This is a side wall of a robot's camera head, and it carries one end of the tilt shaft. From the shaft's axis and the wall's inner face: the floor lies 52 mm below, with M4 screws 30 to each side and 8 out; the lid lies 40 above on a gasket squeezed to 0.8, with M4 screws 42 to each side and 6 out. The head's outside is 17 out. A 20 x 42 x 12 bearing and, outside it, a 20 x 28 x 4 seal fit the shaft. The tilt drive's bracket stands on the inner face, 41 behind the axis, with M4 threads at ±9 height and 3 mm dowels at ±18. Panels 2 mm thick cover the outer face from 34 outward, flush, with M3 screws at ±41, 38 below and 24 above; their inner faces are 56 ahead and behind, and their corners are bent at a radius of 6 inside. A 3 mm pin on the tilting pod, 18.5 below the axis when level, reaches 2 mm into the wall and must stop at 93° each way under 5 N m. 100 a year.

Bearing, seal and drive dowels have to agree within hundredths, so the wall is milled from 6061, 17 mm thick.

The bearing's 42 mm seat opens inward. A 36 mm relief behind it leaves a shoulder for the outer ring only, and the seal fills the last 4 mm.

The stop costs no extra part. An arc slot 4 mm wide and 2.5 deep is milled in the outer face, and its ends meet the pin at 93°. There 5 N m makes 270 N, or 45 MPa on the pin's 3 x 2 mm of contact.

Front and rear of the outer face are cut back to 14.8 mm, so the 2 mm panels lie flush with 0.2 to spare. The drive's screw heads are sunk into these steps and vanish under the rear panel. The wall ends 54 mm from the axis, which leaves 2 mm for a foam seal against each panel. Threads for floor and lid are 9 mm deep in its edges.

The part in CadQuery (millimetres):

```python
"""Left cheek."""

from math import cos, degrees, radians, sin
import cadquery as cq

PITCH = {1.6: 0.35, 3: 0.5, 4: 0.7, 5: 0.8, 6: 1, 6.35: 1.27, 8: 1.25, 16: 1.5, 22: 1}
CORE = {3: 2.5, 4: 3.3, 5: 4.2, 6: 5, 8: 6.8, 16: 14.5}
CLEAR = {1.6: 1.8, 3: 3.4, 4: 4.5, 5: 5.5, 6: 6.6, 8: 9}
SINK = {1.6: 3.4, 4: 7.5, 5: 9}
LEAD_IN = 0.5
M3_THREAD = 5
SKIN_T = 2
GASKET_GAP = 0.8
FOAM_GAP = 2
PIN = (3, 16)  # ISO 2338
B6004 = (20, 42, 12)
HEAD_W = 122
HEAD_D = 116
HEAD_FLOOR = 969
LID_Z = 1061
TILT_Z, CHEEK_X, CHEEK_SCREW, LID_SCREW = 1021, 44, (52, 30), (50, 42)
TILT_SEAL, TILT_RELIEF = (20, 28, 4), 36
CHEEK_GRIP = 10
REBATE_Y = 33.5
WING_PLAY = 0.2
WING_SCREWS = [(41, -38), (41, 24)]
CHEEK_T, CHEEK_SPAN = HEAD_W / 2 - CHEEK_X, (HEAD_FLOOR - TILT_Z, LID_Z - GASKET_GAP - TILT_Z)
CHEEK_END, CHEEK_REBATE, CHEEK_R, CHEEK_THREAD = HEAD_D / 2 - SKIN_T - FOAM_GAP, CHEEK_T - SKIN_T - WING_PLAY, 4, 9
TILT_SWEEP, OVERRUN = 90, 3  # the tilt sweeps 90 degrees each way and meets its stops 3 degrees beyond
TILT_PIN_R = 18.5
TILT_SLOT = (4, 2.5)
TILT_SLOT_ANGLES = [270 + s * (TILT_SWEEP + OVERRUN - degrees((TILT_SLOT[0] - PIN[0]) / 2 / TILT_PIN_R)) for s in (-1, 1)]
MODULE = 1
WHEEL_TEETH = 50
WORM_D = 14
WORM_CENTRES = (WORM_D + MODULE * WHEEL_TEETH) / 2
BRACKET_SCREW = (-9, 9)
BRACKET_DOWEL = 18
UP = (0, 0, 1)
LEFT = (1, 0, 0)
RIGHT = (-1, 0, 0)
FRONT = (0, -1, 0)
BEHIND = (0, 1, 0)
TILT_DRIVE_SCREWS = [(WORM_CENTRES - BRACKET_SCREW[0], s * BRACKET_SCREW[1]) for s in (-1, 1)]
TILT_DOWELS = [(WORM_CENTRES - BRACKET_SCREW[0], s * BRACKET_DOWEL) for s in (-1, 1)]
PANEL_SCREWS = [(s * y, z) for s in (-1, 1) for y, z in WING_SCREWS]


def tapped(body, d, depth, at, plane):
    """Blind threads under a plane, drilled three pitches deeper."""
    return (
        body.copyWorkplane(cq.Workplane(plane))
        .pushPoints(at)
        .hole(d, depth)
        .pushPoints(at)
        .hole(CORE[d], depth + 3 * PITCH[d])
    )


def arc_slot(r, start, end, width, z0, z1):
    """The way of a stop pin about z, between two angles."""

    def polar(radius, angle):
        return radius * cos(radians(angle)), radius * sin(radians(angle))

    inner, outer, middle = r - width / 2, r + width / 2, (start + end) / 2
    return (
        cq.Workplane("XY", origin=(0, 0, z0))
        .moveTo(*polar(outer, start))
        .threePointArc(polar(outer, middle), polar(outer, end))
        .tangentArcPoint(polar(inner, end), relative=False)
        .threePointArc(polar(inner, middle), polar(inner, start))
        .tangentArcPoint(polar(outer, start), relative=False)
        .close()
        .extrude(z1 - z0)
    )


def cheek():
    """A side wall of the head: z runs outward along the tilt axis from its inner face, y is up."""
    low, high = CHEEK_SPAN
    wall = (
        cq.Workplane("XY", origin=(0, (low + high) / 2, 0))
        .rect(2 * CHEEK_END, high - low)
        .extrude(CHEEK_REBATE)
        .edges("|Y and >Z")
        .fillet(CHEEK_R)
    )
    wall = wall.union(
        cq.Workplane("XY", origin=(0, (low + high) / 2, 0))
        .rect(2 * REBATE_Y, high - low)
        .extrude(CHEEK_T)
    )
    wall = tapped(wall, 3, M3_THREAD, PANEL_SCREWS, cq.Plane((0, 0, CHEEK_REBATE), LEFT, UP))
    wall = wall.cut(arc_slot(TILT_PIN_R, *TILT_SLOT_ANGLES, TILT_SLOT[0], CHEEK_T - TILT_SLOT[1], CHEEK_T))

    # bearing seat, relief and seal seat, as (diameter, z) corners
    bore = [
        (0, 0),
        (B6004[1] + 2 * LEAD_IN, 0),
        (B6004[1], LEAD_IN),
        (B6004[1], B6004[2]),
        (TILT_RELIEF, B6004[2]),
        (TILT_RELIEF, CHEEK_T - TILT_SEAL[2]),
        (TILT_SEAL[1], CHEEK_T - TILT_SEAL[2]),
        (TILT_SEAL[1], CHEEK_T - LEAD_IN),
        (TILT_SEAL[1] + 2 * LEAD_IN, CHEEK_T),
        (0, CHEEK_T),
    ]
    wall = wall.cut(
        cq.Workplane("XZ")
        .polyline([(d / 2, z) for d, z in bore])
        .close()
        .revolve(360, (0, 0, 0), (0, 1, 0))
    )

    floor_screws = [(s * CHEEK_SCREW[1], CHEEK_SCREW[0] - CHEEK_X) for s in (-1, 1)]
    lid_screws = [(s * LID_SCREW[1], LID_SCREW[0] - CHEEK_X) for s in (-1, 1)]
    wall = tapped(wall, 4, CHEEK_THREAD, floor_screws, cq.Plane((0, low, 0), LEFT, FRONT))
    return tapped(wall, 4, CHEEK_THREAD, lid_screws, cq.Plane((0, high, 0), RIGHT, BEHIND))


result = (
    cheek()
    .copyWorkplane(cq.Workplane("XY", origin=(0, 0, CHEEK_REBATE)))
    .pushPoints(TILT_DRIVE_SCREWS)
    .cboreHole(CLEAR[4], SINK[4], CHEEK_REBATE - CHEEK_GRIP)
    .pushPoints(TILT_DOWELS)
    .hole(PIN[0])
)
```
